- Front cover of a UAV's round pod. It carries a 0.3 kg camera gimbal and slides on grass at landing.
- Datum: nose tip y 0, aft positive; z up from the pod axis.
- Pod: begins at y 116, radius 62. Its spigot, radius 60.35, reaches y 105, with M3 threads at y 110, at 0, 140 and 220° from the top, and a 3.5 mm keyway at the bottom.
- Camera ball: radius 58, centred at y 58.
- The lens, 26 mm wide, ends 48 mm from that centre. It looks from 12° above the horizon to straight down, and sideways. Stowed, its window lies behind y 71 and must be covered.
- Gimbal mounts: a grommet of 4 mm bore at y 24, z 39.5; two M3 rubber buffers at y 99.5, ±35° from the top, their heads at radius 59.4.
- Pod skid behind: underside at z -63.55, ±14° wide.
- Brush seal, 3 mm wide, self-adhesive: stuck inside the cover, 0.5 mm behind the opening's edge; it closes the gap to the ball.
- Rain. 20 a year.

A dome with a pin, bosses and a key on its inside suits printed nylon, which needs no tool. The wall is 1.2 mm and stands 2 mm off the ball, then swells to the pod's radius.

The opening takes away everything ahead of y 70 and below z 23. With the camera level, the lens's upper edge lies at z 13, well below the brow. At 12° up the view from that edge passes the cover at about z 25, so the brow shades the top 2 mm of the lens. The rear lip covers the stowed window. The opening's inner corner has a 30 mm radius. Looking straight down or sideways, the lens reaches y 71, so the lip shades its rear 1 mm; sideways the rounded corner shades up to 2.3 mm.

A 4 mm pin with a conical root carries the grommet. At the buffers the wall is thickened to a 2.2 mm grip, with a flat seat for each screw head. Three M3 holes and a 3 mm key at the bottom locate the cover on the pod.

Under the chin a shoe continues the skid at z -63.55 and rises over 14 mm to the lip, so grass meets a ramp instead of the skid's full step. A square lip would still show the grass an edge: a front face 1.5 mm high, whose foot lies 3.8 mm below the ball. So its outer edge is rounded to 1 mm all along the chin, which leaves 0.7 mm of that face flat.

The model, in build123d:

```python
"""Nose cover."""

import math
from build123d import *

SIDES = (1, -1)  # left, right
PLAY = 0.5  # across what slides in a sintered or laser-cut slot
SEAM = 0.08  # the cover ends so far short of the pod
M3_CLEAR = 3.4
POD_R, POD_WALL = 62, 1.2
NOSE_END = 116
NOSE_SCREW_Y = 110
NOSE_SCREW_ANGLES = (0, 140, 220)
NOSE_LAP = 11
NOSE_KEY = (3, 59.3)
SKID_R = POD_R + 0.05
SKID_ANGLE = 14
SKID_T = 1.5
CHIN_RAMP = 14
CHIN_ROUND = 1  # radius of the lip's outer edge, along the chin
AXIS_Z = SKID_R + SKID_T  # the aircraft lies on its skid
BALL_R = 58
BALL_GAP = 2
BROW_Z = 23
LIP_Y = 70
LIP_R = 30
GROMMET = (4, 6, 9, 1.5)
GROMMET_AT = (-34, 39.5)
GROMMET_PIN_OUT = 3
BUFFER = (8, 8, 5, 3.2)
BUFFER_Y = 41.5
BUFFER_R = 59.4
BUFFER_ANGLE = 35
UP = (Align.CENTER, Align.CENTER, Align.MIN)
DOWN = (Align.CENTER, Align.CENTER, Align.MAX)
AFT = Rot(-90, 0, 0)


def polar(radius, degrees):
    return radius * math.cos(math.radians(degrees)), radius * math.sin(math.radians(degrees))


def across(y):
    """The plane across the pod at y, with x and z as its axes; its normal points forward."""
    return Plane.XZ.offset(-y)


def sector(inner, outer, angle):
    """A piece of the pod's ring about its top, angle to each side."""
    with BuildSketch() as arc:
        Circle(outer)
        Circle(inner, mode=Mode.SUBTRACT)
        Polygon((0, 0), polar(2 * outer, 90 - angle), polar(2 * outer, 90 + angle), align=None, mode=Mode.INTERSECT)
    return arc.sketch


NOSE_SCREWS = [Pos(0, NOSE_SCREW_Y, 0) * Rot(0, angle, 0) for angle in NOSE_SCREW_ANGLES]


def nose_key(play):
    with BuildSketch() as key:
        with Locations((0, play - NOSE_KEY[1])):
            Rectangle(NOSE_KEY[0] + play, POD_R - POD_WALL / 2 - NOSE_KEY[1] + play, align=(Align.CENTER, Align.MAX))
    return key.sketch


def nose_body(inset):
    """A sphere over the camera ball that swells to the pod's radius."""
    dome, run = BALL_R + BALL_GAP + POD_WALL, NOSE_END - SEAM - BALL_R
    swell = (run ** 2 + POD_R ** 2 - dome ** 2) / (2 * (POD_R - dome))
    x, y = polar(dome - inset, -math.degrees(math.asin(run / (swell - dome))))
    with BuildPart() as body:
        with BuildSketch():
            with BuildLine():
                RadiusArc((0, BALL_R - dome + inset), (x, BALL_R + y), inset - dome)
                RadiusArc((x, BALL_R + y), (POD_R - inset, BALL_R + run), inset - swell)
                Polyline((POD_R - inset, BALL_R + run), (0, BALL_R + run), (0, BALL_R - dome + inset))
            make_face()
        revolve(axis=Axis.Y)
    return body.part.rotate(Axis.Y, 90)


def ball_opening(growth):
    """Seen from the side: what the nose cover leaves bare, or that much more."""
    with BuildPart() as opening:
        with BuildSketch(Plane.YZ):
            with Locations((LIP_Y + growth, BROW_Z + growth)):
                RectangleRounded(150, 150, LIP_R + growth, align=Align.MAX)
        extrude(amount=POD_R + 1, both=True)
    return opening.part


BUFFERS = [Pos(0, BUFFER_Y, 0) * Rot(0, side * BUFFER_ANGLE, 0) * Pos(0, 0, BUFFER_R) for side in SIDES]
GROMMET_SEAT = Pos(0, *GROMMET_AT) * AFT
BUFFER_GRIP = 2.2  # of the cover, under a screw's head

with BuildPart() as fittings:
    with Locations(*[Pos(0, BALL_R, 0) * buffer for buffer in BUFFERS]):
        Cylinder(BUFFER[0] / 2 + 1, BUFFER_GRIP, align=UP)
    with Locations(Pos(0, BALL_R, 0) * GROMMET_SEAT * Pos(0, 0, GROMMET_PIN_OUT)):
        Cylinder(GROMMET[0] / 2, 20, align=DOWN)  # carries the front of the gimbal
        chamfer(fittings.edges().filter_by_position(Axis.Y, 0, BALL_R).group_by(Axis.Y)[-1], 0.6)
        with Locations((0, 0, -GROMMET_PIN_OUT - 2 * GROMMET[3] - BALL_GAP)):
            Cone(5, GROMMET[0] / 2, 12, align=DOWN)
    extrude(across(NOSE_END - PLAY) * nose_key(0), amount=NOSE_LAP - PLAY)
    add(nose_body(POD_WALL / 2), mode=Mode.INTERSECT)
with BuildPart() as chin:  # a shoe that carries the skid forward, and rises to the lip
    with BuildSketch(Plane.YZ):
        lip = BALL_R + BALL_GAP + POD_WALL / 2
        Polygon((LIP_Y, -lip), (LIP_Y, -lip - POD_WALL), (LIP_Y + CHIN_RAMP, -AXIS_Z), (NOSE_END - SEAM, -AXIS_Z), (NOSE_END - SEAM, -lip), align=None)
    revolve(axis=Axis.Y)
    extrude(across(LIP_Y) * Rot(0, 0, 180) * sector(BALL_R, 2 * POD_R, SKID_ANGLE), amount=LIP_Y - NOSE_END, mode=Mode.INTERSECT)
    add(nose_body(POD_WALL / 2), mode=Mode.SUBTRACT)
with BuildPart() as rounding:  # what the lip's outer edge loses, to just past both sides of the chin
    rise = (AXIS_Z - lip - POD_WALL) / CHIN_RAMP
    y, z = LIP_Y + CHIN_ROUND, CHIN_ROUND * (math.hypot(1, rise) - rise) - lip - POD_WALL
    with BuildSketch(Plane.YZ):
        Polygon((y, z), (y - 2 * CHIN_ROUND, z), (y - 2 * CHIN_ROUND, z - 2 * CHIN_ROUND), (y - 2 * CHIN_ROUND * rise, z - 2 * CHIN_ROUND), align=None)
        with Locations((y, z)):
            Circle(CHIN_ROUND + 0.002, mode=Mode.SUBTRACT)  # a hair larger, so that it crosses front face and ramp cleanly
    revolve(axis=Axis.Y)
    extrude(across(LIP_Y) * Rot(0, 0, 180) * sector(BALL_R, 2 * POD_R, SKID_ANGLE + 1), amount=3 * CHIN_ROUND, both=True, mode=Mode.INTERSECT)
with BuildPart() as cover:
    add(nose_body(0))
    add([nose_body(POD_WALL), ball_opening(0)], mode=Mode.SUBTRACT)
    add([fittings.part, chin.part])
    add(rounding.part, mode=Mode.SUBTRACT)
    with Locations(*[Pos(0, BALL_R, 0) * buffer * Pos(0, 0, BUFFER_GRIP) for buffer in BUFFERS]):
        Hole(M3_CLEAR / 2, 3)
        Cylinder(3.1, 2, align=UP, mode=Mode.SUBTRACT)
    with Locations(*[place * Pos(0, 0, POD_R) for place in NOSE_SCREWS]):
        Hole(M3_CLEAR / 2, 3)

result = cover.part
```
